In a wearable seat, a locked gas spring props the knee when the wearer sits and must slide free when the wearer walks. This part links its 22 mm cylinder to an 8 mm pin in the thigh, in a fork 29 mm wide. Measured from that pin, the cylinder's end must stop 20 mm below it under 2,440 N, briefly 4,860 N, and may draw out 49 mm. A polyurethane buffer, 11 mm across and 10 mm high on a 13.2 mm foot, takes the first 2 mm of the landing. The spring's release head rises to 146 mm below the pin. Its cable socket, 7 mm across and 16 mm in front of the axis, rises to 141 mm, and a 5 mm cable runs up from it. The 10 mm knee pin moves from 29 mm forward and 44 mm below to 53 mm forward and level. No finger may enter between strut and shank, or behind the strut, where a guard begins 157 mm below the pin at the straight knee. We build 3,000 a year.

The sleeve must be a hard stop in one direction and a loose guide in the other. A ring inside it, 13 to 19.4 mm across, meets the flat of the cylinder's end on about 138 mm². That makes 18 MPa at 2,440 N and 35 at 4,860 N, which glass-filled nylon can bear. The buffer is pushed into the ring and has room to bulge.

The tube is 140 mm long, so 71 mm of cylinder stays inside at full draw. Its bore widens toward the mouth to release the mould's core, and four parallel ribs guide the cylinder with 0.2 mm of play a side. Two wings, 2.4 mm thick, fill the gap in front, with a notch for the knee pin. At the back a skirt runs 20 mm further, past the start of the guard. Its front is cut away for the release head, and a notch in the mouth clears the cable. The pin's hole is drilled to 8.1 mm.

Behind the strut the sleeve alone does not keep fingers out. At the straight knee the guard's rim stands 28 mm behind the strut's axis and the skirt's back only 15 mm. A finger fits the 13.5 mm between them, and sitting down closes that gap to about 5 mm. A longer skirt would not help, and a thicker one would strike the guard when the knee bends. So a gaiter of woven nylon covers the gap from flank to flank, as a strip across the back would leave its sides open. It is 59 mm long between its hems, taut at the straight knee and free to fold as the knee bends. The upper hem, 20 mm high, is glued round the sleeve's back and held to each wing by a 3 mm blind rivet, in a hole drilled to 3.1 mm. It ends 100 mm below the pin. At the lowest seat the guard's rim comes up to 104 mm, so the hem never enters the guard. A finger can still press the slack cloth in, 5 mm past the rim where the gap is 9 mm, and 8 mm where it is 8 mm. The gap then closes on the fingertip as the wearer sits down, so this need is not wholly met, and the manual must warn to keep hands away from there.

The guard's designer is asked to keep the outside of its back plain for 10 mm below the rim. The lower hem is glued there once the guard is on.

CAD program (CadQuery, mm):

```python
"""Strut sleeve. Hangs from the thigh's eye. The gas spring bottoms on its ring on sitting and draws out on standing; the wings close the gap to the shank."""

import math
import cadquery as cq

DRAFT = 1
FINE_DRAFT = 0.6  # on faces that guide or slide
PLAY = 0.2  # a side, between mouldings that slide
STRUT_PIN = 8
GAS_TUBE = 22
SLEEVE_R, SLEEVE_L, SLEEVE_HEAD = 13.6, 140, 11.2
SLEEVE_STOP, STOP_RING = 20, (13, 19.4)  # below the eye, the gas spring's tube lands on a ring that carries the sitter
CUSHION_T = 10
CUSHION_SQUEEZE = 2
SLEEVE_FLOOR = SLEEVE_STOP + CUSHION_SQUEEZE - CUSHION_T
SHEATH_NOTCH = (8, 12)  # in the front of the sleeve's mouth
SKIRT_X, SKIRT_L = -6, 20  # at the straight knee its back ends 3 mm inside the guard; a cloth gaiter covers the gap of 13.5 mm behind it
GAITER_HOLE, GAITER_HOLE_AT = 3.1, (17.3, -90)  # a rivet in each wing holds the gaiter's upper hem, which ends 100 below the eye and so stays above the guard


def tan(angle):
    return math.tan(math.radians(angle))


def outline(plane, corners):
    """A closed wire on a workplane. Corners are (u, v) or (u, v, radius)."""
    points, ends = [cq.Vector(c[0], c[1]) for c in corners], []
    for k, p in enumerate(points):
        radius = corners[k][2] if len(corners[k]) > 2 else 0
        if not radius:
            ends.append((p, None, p))
            continue
        a = (points[k - 1] - p).normalized()
        b = (points[(k + 1) % len(points)] - p).normalized()
        half = a.getAngle(b) / 2
        reach = radius / math.tan(half)
        middle = p + (a + b).normalized() * (radius / math.sin(half) - radius)
        ends.append((p + a * reach, middle, p + b * reach))
    start = ends[0][2]
    path = plane.moveTo(start.x, start.y)
    for first, middle, last in ends[1:] + ends[:1]:
        path = path.lineTo(first.x, first.y)
        if middle is not None:
            path = path.threePointArc((middle.x, middle.y), (last.x, last.y))
    return path.close()


def box(u0, u1, v0, v1, radius=0):
    return [(u0, v0, radius), (u1, v0, radius), (u1, v1, radius), (u0, v1, radius)]


def sleeve_bore(past):
    """It opens toward the mouth."""
    r, depth = GAS_TUBE / 2 + PLAY, SLEEVE_L - SLEEVE_FLOOR + past
    bore = (
        cq.Workplane("XZ")
        .polyline([(0, -SLEEVE_L - past), (r + 0.1 + depth * tan(0.55), -SLEEVE_L - past), (r + 0.1, -SLEEVE_FLOOR), (0, -SLEEVE_FLOOR)])
        .close()
        .revolve(360, (0, 0, 0), (0, 1, 0))
    )
    ribs = (
        cq.Workplane("XY", origin=(0, 0, -SLEEVE_L))
        .polarArray(r + 2, 45, 360, 4)
        .rect(4, 2)
        .extrude(depth)
    )
    (inner, outer), lean = (d / 2 for d in STOP_RING), (SLEEVE_STOP - SLEEVE_FLOOR) * tan(FINE_DRAFT)
    ring = (
        cq.Workplane("XZ")
        .polyline([(inner - lean, -SLEEVE_FLOOR), (inner, 0.3 - SLEEVE_STOP), (inner + 0.3, -SLEEVE_STOP), (outer, -SLEEVE_STOP), (outer + lean, -SLEEVE_FLOOR)])
        .close()
        .revolve(360, (0, 0, 0), (0, 1, 0))
    )
    return bore.cut(ribs).cut(ring)


def skirt_cut(reach=20):
    """Before the skirt, where the release head passes."""
    return (
        cq.Workplane("XZ")
        .polyline([(SKIRT_X, -SLEEVE_L), (SKIRT_X - 1.5, -SLEEVE_L - SKIRT_L - 1), (reach, -SLEEVE_L - SKIRT_L - 1), (reach, -SLEEVE_L)])
        .close()
        .extrude(reach, both=True)
    )


wing = [(2, 2), (24, -3, 6), (33, -14, 5), (29, -31, 5), (13, -41), (13, -54), (27, -54.5, 3), (17, -112, 20), (2, -124)]  # the notch passes the knee pin
wings = (
    cq.Workplane("YZ", origin=(2, 0, 0))
    .pushPoints([(-12, -61), (12, -61)])
    .rect(2.4, 138)
    .extrude(34, taper=FINE_DRAFT)
    .intersect(outline(cq.Workplane("XZ"), wing).extrude(20, both=True))
)

sleeve = (
    outline(
        cq.Workplane("XZ"),
        [(0, SLEEVE_HEAD), (SLEEVE_R, SLEEVE_HEAD - 0.2, 6), (SLEEVE_R, -40), (SLEEVE_R + 1.3, -SLEEVE_L - SKIRT_L, 1), (0, -SLEEVE_L - SKIRT_L)],
    )
    .revolve(360, (0, 0, 0), (0, 1, 0))
    .cut(skirt_cut())
    .union(wings)
    .cut(sleeve_bore(SKIRT_L))
)

notch = outline(
    cq.Workplane("YZ", origin=(8, 0, 0)),
    box(-SHEATH_NOTCH[0] / 2, SHEATH_NOTCH[0] / 2, -SLEEVE_L - 4, SHEATH_NOTCH[1] - SLEEVE_L, 3),
).extrude(8, taper=-DRAFT)
sleeve = sleeve.cut(notch)

for y0, y1, rear in ((-2.4, 2.4, -10.4), (5.1, 9.2, -7.4), (-9.2, -5.1, -7.4)):  # the head is cored from the front
    core = outline(
        cq.Workplane("YZ", origin=(rear, 0, 0)),
        box(y0 + 0.15, y1 - 0.15, 3.2 - SLEEVE_FLOOR, 7.5, 1),
    ).extrude(26, taper=-FINE_DRAFT)
    sleeve = sleeve.cut(core)

sleeve = sleeve.cut(cq.Workplane("XZ").circle(STRUT_PIN / 2 + 0.05).extrude(20, both=True))
# through both wings, clear of the tube's front
sleeve = sleeve.cut(cq.Workplane("XZ").pushPoints([GAITER_HOLE_AT]).circle(GAITER_HOLE / 2).extrude(20, both=True))

result = sleeve
```
